- Closes the battery opening under a toy robot; opened only with a screwdriver, and the screw must stay with it.
- Datum: mid-plane, axle (y 0), underside of the chassis floor (z 0, up positive); mm.
- Opening: x ±27, y 13.1 to 71.7, in a floor 2 thick. The recess round it is 66 wide and starts at y −2. The ground is at z −19.
- Behind the rear edge: two notches at x ±7, 6.8 wide, free from z 2 to 3.6, back to y 74.7.
- Screw: M3 × 10 at (0, 8.5), head 5.6 across, waist 2.3, last 4 threaded; a 6 × 0.6 retaining ring clips on the waist. The brass thread runs from z 2 to 6.
- Cells: undersides at z 2.85.
- Load: 92 g of cells in a 750 mm fall, about 70 N downward.
- 60,000 a year.

One screw is quicker than two, so the rear edge hooks in and only the front is screwed. The door is an ABS moulding, a plate 1.7 mm thick. The cells' 70 N over a span of 63 mm gives about 550 N mm. With the two ribs on it, the plate takes 9 MPa, but the ribs' crests take 32 MPa in compression; ABS yields at about 40, so they hold.

Two tongues, 6 mm wide, reach through the notches and over the floor's edge. The plate ends at y 71.4, flush with the backs of their stems, and leaves a slit of 0.3 mm at the opening's rear edge. A plate that halved the slit would run on 0.15 mm under the lips, an undercut that a mould without slides can't release. Two low ribs come up under the cells and stop them from dropping.

A boss 2.5 mm high under the screw makes the grip 4.2 mm, so the screw's tip ends at z 5.8, with its thread inside the brass. A pocket 6.6 mm across holds the retaining ring. The screw can back out 4.1 mm before its thread meets the ring, and it is engaged by 3.8 mm. It therefore comes free of the brass but stays in the door.

The model, in build123d:

```python
"""Battery door. Here z = 0 is the ground; the underside of the chassis floor, the brief's z 0, lies at z = 19."""

import math
from build123d import *

WALL = 2
DRAFT, RIB_DRAFT = 1, 0.7
FLOOR = 19
CELL_D = 14.3
CELL_PITCH = 14.6
CELL_Y = 20.5
CELL_Z = 29
BAY_HALF = 28.1
CELL_YS = [CELL_Y + i * CELL_PITCH for i in range(4)]
BAY_Y = (CELL_YS[0] - CELL_PITCH / 2 - 0.1, CELL_YS[-1] + CELL_PITCH / 2 + 0.1)
DOOR_T, DOOR_SCREW_Y, DOOR_BOSS, TONGUE_X = 1.7, 8.5, 2.5, 7
DOOR_CLEAR = 3.4
RING_D = 6
RING_SEAT = FLOOR - DOOR_T - DOOR_BOSS + 1.3
SIDE = Plane.YZ  # sketches in y and z, extruded along +x
CUT = Mode.SUBTRACT


def lean(height, draft=DRAFT):
    return abs(height) * math.tan(math.radians(draft))


def rect(x0, x1, y0, y1, r=0):
    return [(x0, y0, r), (x1, y0, r), (x1, y1, r), (x0, y1, r)]


def flipped(corners, side=-1):
    return [(side * c[0], *c[1:]) for c in corners]


def both(half):
    """A symmetric outline from its right half."""
    return list(half) + [c for c in flipped(half)[::-1] if c[0]]


def outline(corners, grow=0):
    """A closed wire through corners (x, y) or (x, y, radius), offset outward by grow."""
    points = [Vector(c[0], c[1]) for c in corners]
    turn = math.copysign(1, sum(a.cross(b).Z for a, b in zip(points, points[1:] + points[:1])))
    runs = []
    for i, p in enumerate(points):
        a, b = (p - points[i - 1]).normalized(), (points[(i + 1) % len(points)] - p).normalized()
        p = p + (a + b).cross(Vector(0, 0, turn)) * (grow / (1 + a.dot(b)))
        if len(corners[i]) > 2 and corners[i][2]:
            r = max(corners[i][2] + grow * turn * math.copysign(1, a.cross(b).Z), 0.2)
            half = math.acos(a.dot(b)) / 2
            runs.append((p - a * r * math.tan(half), p + (b - a).normalized() * r * (1 / math.cos(half) - 1), p + b * r * math.tan(half)))
        else:
            runs.append((p,))
    edges = []
    for run, after in zip(runs, runs[1:] + runs[:1]):
        edges += [Edge.make_three_point_arc(*run)] if len(run) > 1 else []
        edges.append(Edge.make_line(run[-1], after[0]))
    return Wire(edges)


def lofted(sections, on=Plane.XY, ruled=True):
    """A solid through (height, wire) sections."""
    return Solid.make_loft([on.offset(h) * wire for h, wire in sections], ruled)


def pad(corners, z0, z1, draft=DRAFT, on=Plane.XY, grow=0):
    """An outline at z0, extruded to z1 and narrowing by its draft."""
    if not draft:
        return Solid.extrude(on.offset(z0) * Face(outline(corners, grow)), on.z_dir * (z1 - z0))
    return lofted([(z0, outline(corners, grow)), (z1, outline(corners, grow - lean(z1 - z0, draft)))], on)


def across(corners, x0=-60, x1=60, grow=0):
    """A side outline extruded along x."""
    return pad(corners, x0, x1, 0, SIDE, grow)


def block(x0, x1, y0, y1, z0, z1):
    return pad(rect(x0, x1, y0, y1), z0, z1, 0)


def turned(corners, at=(0, 0), on=Plane.XY):
    """A section of (radius, height) corners, revolved."""
    return on * Pos(*at) * Solid.revolve(Plane.XZ * Face(outline(corners)), 360, Axis.Z)


def post(at, d, z0, z1, draft=0, on=Plane.XY):
    """A round post or hole, d across at z0."""
    return turned([(0, z0), (d / 2, z0), (d / 2 - lean(z1 - z0, draft), z1), (0, z1)], at, on)


def common(first, *others):
    for other in others:
        first = Compound(list(first.intersect(other).solids()))
    return first


low, end, top = FLOOR - DOOR_T, BAY_Y[1], FLOOR + WALL
with BuildPart() as door:
    with BuildSketch(Plane.XY.offset(low)):
        add(Face(outline(both([(5.4, DOOR_SCREW_Y - 5.4, 3), (6, BAY_Y[0] - 1.5), (BAY_HALF + 1.5, BAY_Y[0] - 1.5, 2), (BAY_HALF + 1.5, end - 0.3, 1)]))))  # flush with the tongues' stems, so that no plate lies under their lips
    extrude(amount=DOOR_T)
    add(post((0, DOOR_SCREW_Y), RING_D + 3.6, low, low - DOOR_BOSS, DRAFT))
    add([post((0, DOOR_SCREW_Y), DOOR_CLEAR, 10, FLOOR), post((0, DOOR_SCREW_Y), RING_D + 0.6, RING_SEAT, FLOOR, -DRAFT)], mode=CUT)  # the ring's pocket
    tongue = [(end - 1.7, FLOOR - 0.5), (end - 0.3, FLOOR - 0.5), (end - 0.3, top + 0.1), (end + 1.6, top + 0.1), (end + 1.6, top + 0.9), (end + 1, top + 1.3), (end - 1.65, top + 1.3)]
    add([common(across(tongue), pad(rect(x - 3, x + 3, 0, 99), low, 25, RIB_DRAFT)) for x in (-TONGUE_X, TONGUE_X)])
    add([block(x - 0.6, x + 0.6, BAY_Y[0] + 2.6, end - 4, FLOOR - 0.5, CELL_Z - CELL_D / 2 - 0.1) for x in (-14, 14)])  # ribs under the cells

result = door.part
```
